Inside a covered linear module, this part links four guide blocks and a ball nut to a table above the cover. Datum: the module's underside and middle; x runs along the travel.

- Guide blocks: tops at height 36, middles at x ±53, y ±29, each 34 wide with two M4 threads 26 apart across. One row must be located sideways, the other left free.
- Ball screw: 20 mm, height 47. Its nut bracket (56 wide, x −11 to 25) hangs by ears 88 wide at height 47.5, on four M5 screws at x −3 and 17, y ±38.5. The nut's flange, 62 wide, and its screw heads reach back to x −26.
- Fixed cover: 89 mm wide, top at 84. Channel walls: 104 mm apart inside.
- Table: a 92 mm wide tongue at heights 86 to 97, with M5 side threads at x −50, 0, 50, height 91.5.
- Buffers, 20 mm across, at y ±30, height 61, strike 54 mm either side of the middle with 2.6 kN each.
- A sensor target hangs at height 20, on the middle line, by M3 screws at x 34 and 64.
- 240 a year.

The load has to leave the module through two slots, each 7.5 mm wide, between cover and wall. That calls for a deck with two tall wings. Milled from solid, almost four fifths of the block would become chips, so I extrude the section in 6061-T6, saw it to 150 mm, mill the fitting faces and anodise it.

The wings are 5 mm thick, with 1.5 mm to the cover and 1 mm to the wall. The deck is 12 mm thick. A 2 mm lip on one side locates one row of blocks, and M6 set screws through the keel press that row against it. The other side is plain.

A 55 x 64 mm window lets the nut bracket through, and a trough clears the screw.

Four ribs, 16 wide and 23 long, meet the buffers. The push acts 13 mm above the deck: 2,600 x 13/(16 x 23²/6) = 24 MPa. The keel reaches down to height 20 for the sensor target.

The part in CadQuery (millimetres):

```python
"""Carriage. Rides on the guide blocks; its wings rise on both sides of the cover."""

import cadquery as cq

PITCH = {3: 0.5}  # ISO coarse
CLEAR = {4: 4.5, 5: 5.5}  # ISO 273 medium
FLAG_PITCH = 30
WINDOW = (55, 64, 5)  # opening in the carriage for the nut bracket
EAR_SEAT = (62, 91, 7)  # milled into the deck round that opening
BRACKET = (36, 56, 46)
EAR_SCREW = (10, 38.5)


class Rail15:
    """Size 15 profile rail and its short block"""
    m, top, block, holes = 4, 28, (41.2, 34), ((0,), (-13, 13))


class Wide:
    """The 110 mm section of X, Y and the support."""
    half, home = 55, 95
    table, wing, tongue, wing_top, wing_screws = 130, (46, 51), 86, 97, (-50, 0, 50)
    floor, axis = 8, 47  # axis: height of the screw
    guide, rails, blocks = Rail15, (-29, 29), (-53, 53)
    carriage, deck, keel, trough, ear_seat = 150, 48, 20, 11.5, 47.5
    keel_half, push_z = 11.5, 29  # set screws in the keel press the master blocks against their shoulder
    overrun, buffer = 11, (20, 30)
    strikers, striker_top = ((-37, -21), (21, 37)), 70  # ribs on the deck that meet the buffers
    flag, sensor_y = 49, 0


class Module:
    """Places along a module that follow from its sizes."""

    def __init__(self):
        self.block_top = self.floor + self.guide.top
        self.datum = self.rails[-1] + self.guide.block[1] / 2  # the one shoulder under the carriage
        self.striker = self.home - self.overrun - self.buffer[1]  # from the carriage's middle to the faces that meet the buffers


class XAxis(Wide, Module):
    nut_seat = -11


def both(half, middle=0):
    return (middle - half, middle + half)


def grid(xs, ys):
    """Every point of the given x and y."""
    return [(x, y) for x in xs for y in ys]


def drilled(plane, points, d, depth):
    """Holes that run from the plane along its normal; against it if depth is negative."""
    return plane.pushPoints(points).circle(d / 2).extrude(depth)


def block_screws(a):
    along, across = a.guide.holes
    return grid([x + u for x in a.blocks for u in along], [y + v for y in a.rails for v in across])


def flag_screws(a):
    return grid(both(FLAG_PITCH / 2, a.flag), [a.sensor_y])


def ear_screws(a):
    return grid(both(EAR_SCREW[0], a.nut_seat + BRACKET[0] / 2), both(EAR_SCREW[1]))


def carriage_section(a):
    """The winged extrusion."""
    lip = a.block_top - 2
    near, far = a.strikers[-1]
    wing = [
        (a.wing[1], a.wing_top), (a.wing[0], a.wing_top), (a.wing[0], a.deck),
        (far, a.deck), (far, a.striker_top), (near, a.striker_top), (near, a.deck), (a.trough, a.deck),
    ]
    keel = [(a.keel_half, a.keel), (a.keel_half, a.block_top)]
    shouldered = keel + [(a.datum, a.block_top), (a.datum, lip), (a.wing[1], lip)] + wing
    plain = keel + [(a.wing[1], a.block_top)] + wing
    return (
        cq.Workplane("YZ", origin=(-a.carriage / 2, 0, 0))
        .moveTo(a.trough, a.axis)
        .threePointArc((0, a.axis - a.trough), (-a.trough, a.axis))
        .polyline([(-y, z) for y, z in reversed(plain)] + shouldered, includeCurrent=True)
        .close()
    )


def pocket(size, bottom, height):
    """A rounded opening about the carriage's middle."""
    length, width, radius = size
    return (
        cq.Workplane("XY", origin=(0, 0, bottom))
        .box(length, width, height, centered=(True, True, False))
        .edges("|Z")
        .fillet(radius)
    )


a = XAxis()

carriage = carriage_section(a).extrude(a.carriage)

deck = cq.Workplane("XY", origin=(0, 0, a.deck))
for start, half, top in ((a.striker, a.wing[0], a.striker_top), (a.table / 2, a.half, a.wing_top)):
    carriage = carriage.cut(
        deck.pushPoints([(x, 0) for x in both((start + a.carriage) / 2)])
        .rect(a.carriage - start, 2 * half)
        .extrude(top - a.deck)
    )

# Where the ball nut and its bracket pass through the deck
carriage = carriage.cut(pocket(EAR_SEAT, a.ear_seat, a.striker_top))
carriage = carriage.cut(pocket(WINDOW, 0, a.deck))
carriage = carriage.cut(drilled(cq.Workplane("XY", origin=(0, 0, a.ear_seat)), ear_screws(a), 5, -a.deck))

push_screws = grid(a.blocks, [a.push_z])
carriage = carriage.cut(
    drilled(cq.Workplane("XZ", origin=(0, -a.keel_half, 0)), push_screws, 6, -2 * a.keel_half)
)
carriage = carriage.cut(drilled(deck, block_screws(a), CLEAR[a.guide.m], a.block_top - a.deck))

# Blind threads, drilled three pitches deeper
underside = cq.Workplane("XY", origin=(0, 0, a.keel))
carriage = carriage.cut(drilled(underside, flag_screws(a), 3, 6.5))
carriage = carriage.cut(drilled(underside, flag_screws(a), 3 - PITCH[3], 6.5 + 3 * PITCH[3]))

wing_screws = grid(a.wing_screws, [(a.tongue + a.wing_top) / 2])
carriage = carriage.cut(
    drilled(cq.Workplane("XZ", origin=(0, -a.wing[1], 0)), wing_screws, CLEAR[5], -2 * a.wing[1])
)

result = carriage
```
